This is the base of a robot arm. It carries the first joint, and houses the arm's controller. Heights start at the mounting face.

Below is a plate with an 88 mm recess, 2.5 deep, six M5 clearance holes on a 95 circle (30°, 90° and so on) and a 4 mm dowel hole on that circle at 180°.

Above, the joint's 70 mm body enters from the top. Its seam lies at 149, where a rim 80 across shows 1 mm to each side. Ten radial M4 threads in the body lie at 142, every 30° from −45° to 225°. A rubber band, 9 wide, covers their screws. The joint's rear end reaches down to 76.

The controller is a round board of 82, with three M2.5 holes on a 76 circle, fitted from below. Its sockets look outward at 29: two M12 × 1, 22 apart at 0°, and one M8 × 0.75 at −45°. The joint twists the foot about its axis with up to 120 N m. The next joint, 240.5 up, tilts it with as much, and the weight of arm and load, about 12 kg at a lever of 170, adds 20 at the mounting face. Twenty a year, for dry rooms.

Nearly everything here is concentric, so I turn the foot from thick 6061 tube, and then mill and drill it.

The bore is 84 from below up to 46, where a step takes the controller. Above it is 70.02 for the joint. That leaves 30 mm between board and joint for the leads to bend. The outside flows from a flange, 107 across and 14 thick, to 80 at the seam, with a 5 mm wall there. A groove 0.6 deep holds the band over countersunk screws.

Hexagonal sockets need flat faces, so two flats, 18 high, are milled 45 from the axis. The wall is down to 3 mm at their middle. The flat at 0° is only 30 wide, so the outer edge of each M12 hexagon, 14 across, overhangs it by about 3. It bears on the rest, which will do in dry rooms.

At the groove, 140 N m of tilt on a ring of 37 mm mean radius and 4.4 wall gives about 7 MPa, and the twist 3 in shear. At the edges of the ten screw holes the two together rise about threefold, to some 27, and 6061-T6 yields at 240. At the base the most loaded M5 takes 4 × 140 / (6 × 0.095) = 982 N. The twist puts 120 / (6 × 0.0475) = 421 N across each, which friction holds: tightened to 6 kN, an M5 grips with 0.12 × 6000 = 720 N.

The model, in CadQuery:

```python
"""Foot."""

import math
import cadquery as cq

THREAD = {2: 0.4, 2.5: 0.45, 3: 0.5, 4: 0.7, 5: 0.8, 6: 1.0, 8: 1.25}
CLEAR = {2: 2.4, 2.5: 2.9, 3: 3.4, 4: 4.5, 5: 5.5, 6: 6.6, 8: 9}
SMALL_SUNK = 1.87
DOWEL_TIGHT = -0.02
RIM = 1  # the reducer's rim shows this far to each side of the seam
WALL_AT_SEAT = 5  # a link's wall round the reducer
BAND_LIP = 1.5  # of a link's full wall, between its mouth and the band's groove
TEN_SCREWS = range(45, 316, 30)


class Size:
    """A size of joint: the reducer's body and the screws of a seam."""

    def __init__(self, d, screw, ring):
        self.d, self.screw, self.ring = d, screw, ring

    shell = property(lambda s: s.d / 2 + WALL_AT_SEAT)  # radius of the link
    band = property(lambda s: 2 * s.screw + 1)  # its width


LARGE = Size(d=70, screw=4, ring=TEN_SCREWS)
ROLL_SEAMS = (149, 151, 126, 110)  # the first is the height of this joint's seam; the others belong to links further out
BAND_DEEP = 0.6
SEAT_PLAY = 0.02
FOOT_D, FOOT_RIM, FOOT_BORE, FOOT_PCD = 107, 14, 84, 95
FOOT_STEP, FOOT_PILOT, FOOT_DOWEL = 46, (88, 2), 4  # the controller's seat, and the pilot's diameter and length
CONTROLLER_PCD = 76
SOCKET_Z, SOCKET_FLAT, SOCKET_FLAT_W, SOCKET_APART = 29, 45, 18, 22
STOP_SOCKET_ANGLE = -45
ABOVE = 0.5  # cutters start this far outside the surface


def tapped(points, m, deep):
    """Blind tapped holes, drilled three pitches past their thread."""
    pitch = THREAD[m]
    return points.cboreHole(round(m - pitch, 2 if m <= 3 else 1), m, deep, deep + 3 * pitch)


def polar(r, angle, z=0.0):
    return (r * math.cos(math.radians(angle)), r * math.sin(math.radians(angle)), z)


def from_below(z):
    """A workplane that faces down, for holes drilled upward."""
    return cq.Workplane(cq.Plane((0, 0, z), (1, 0, 0), (0, 0, -1)))


def from_outside(r, angle, z):
    """A workplane that faces away from the axis, for holes drilled inward."""
    return cq.Workplane(cq.Plane(polar(r, angle, z), polar(1, angle + 90), polar(1, angle)))


def outline(points):
    """A sketch through (u, v) or (u, v, edge): a positive edge is a chamfer, a negative one a radius."""
    corners = [p[:2] for p in points]
    sketch = cq.Sketch().polygon([*corners, corners[0]])
    for u, v, edge in (p for p in points if len(p) > 2):
        sketch.reset().vertices(cq.selectors.NearestToPointSelector((u, v, 0)))
        sketch = sketch.chamfer(edge) if edge > 0 else sketch.fillet(-edge)
    return sketch.reset()


def turned_foot():
    top, bore, (pilot, pilot_l) = ROLL_SEAMS[0] - RIM, LARGE.d / 2 + SEAT_PLAY / 2, FOOT_PILOT
    # the groove that a band lies in
    floor, groove_top = LARGE.shell - BAND_DEEP, top - BAND_LIP
    groove_low = groove_top - LARGE.band
    profile = outline([
        (FOOT_BORE / 2, -pilot_l), (pilot / 2 - 0.05, -pilot_l, 0.5), (pilot / 2 - 0.05, 0),
        (FOOT_D / 2, 0, 0.5), (FOOT_D / 2, FOOT_RIM, -3), (48, FOOT_RIM + 4, -4),
        (46.5, FOOT_STEP + 2, -60), (40.6, 78, -120),
        (LARGE.shell, groove_low), (floor, groove_low), (floor, groove_top), (LARGE.shell, groove_top),
        (LARGE.shell, top), (bore, top, 0.4), (bore, FOOT_STEP), (FOOT_BORE / 2, FOOT_STEP),
    ])
    return cq.Workplane("XZ").placeSketch(profile).revolve(360, (0, 0, 0), (0, 1, 0))


foot = turned_foot()

# flats for the sockets
flat = (
    cq.Workplane("XY")
    .box(10, FOOT_D, SOCKET_FLAT_W, centered=(False, True, True))
    .translate((SOCKET_FLAT, 0, SOCKET_Z))
)
for a in (0, STOP_SOCKET_ANGLE):
    foot = foot.cut(flat.rotate((0, 0, 0), (0, 0, 1), a))

# foot screws and dowel
foot = tapped(foot.copyWorkplane(from_below(0)).polarArray(FOOT_PCD / 2, 30, 360, 6), 5, 9)
foot = (
    foot.copyWorkplane(from_below(0))
    .pushPoints([(-FOOT_PCD / 2, 0)])
    .hole(FOOT_DOWEL + DOWEL_TIGHT, 7)
)

# stop socket, M8 x 0.75
foot = (
    foot.copyWorkplane(from_outside(SOCKET_FLAT + ABOVE, STOP_SOCKET_ANGLE, SOCKET_Z))
    .pushPoints([(0, 0)])
    .hole(8, 5 + ABOVE)
)

# controller screws
foot = tapped(foot.copyWorkplane(from_below(FOOT_STEP)).polarArray(CONTROLLER_PCD / 2, 60, 360, 3), 2.5, 7.5)

# sockets, M12 x 1
foot = (
    foot.copyWorkplane(from_outside(SOCKET_FLAT + ABOVE, 0, SOCKET_Z))
    .pushPoints([(side * SOCKET_APART / 2, 0) for side in (1, -1)])
    .hole(12, 8 + ABOVE)
)

# the countersunk holes under the band; the drive board's inlet lies toward -y
under = LARGE.shell - BAND_DEEP
screw_z = ROLL_SEAMS[0] - RIM - BAND_LIP - LARGE.band / 2
head = round(SMALL_SUNK * LARGE.screw + 0.3, 1)
for a in LARGE.ring:
    foot = (
        foot.copyWorkplane(from_outside(under + ABOVE, a - 90, screw_z))
        .pushPoints([(0, 0)])
        .cskHole(CLEAR[LARGE.screw], head + 2 * ABOVE, 90, under - LARGE.d / 2 + 0.5 + ABOVE)
    )

result = foot
```
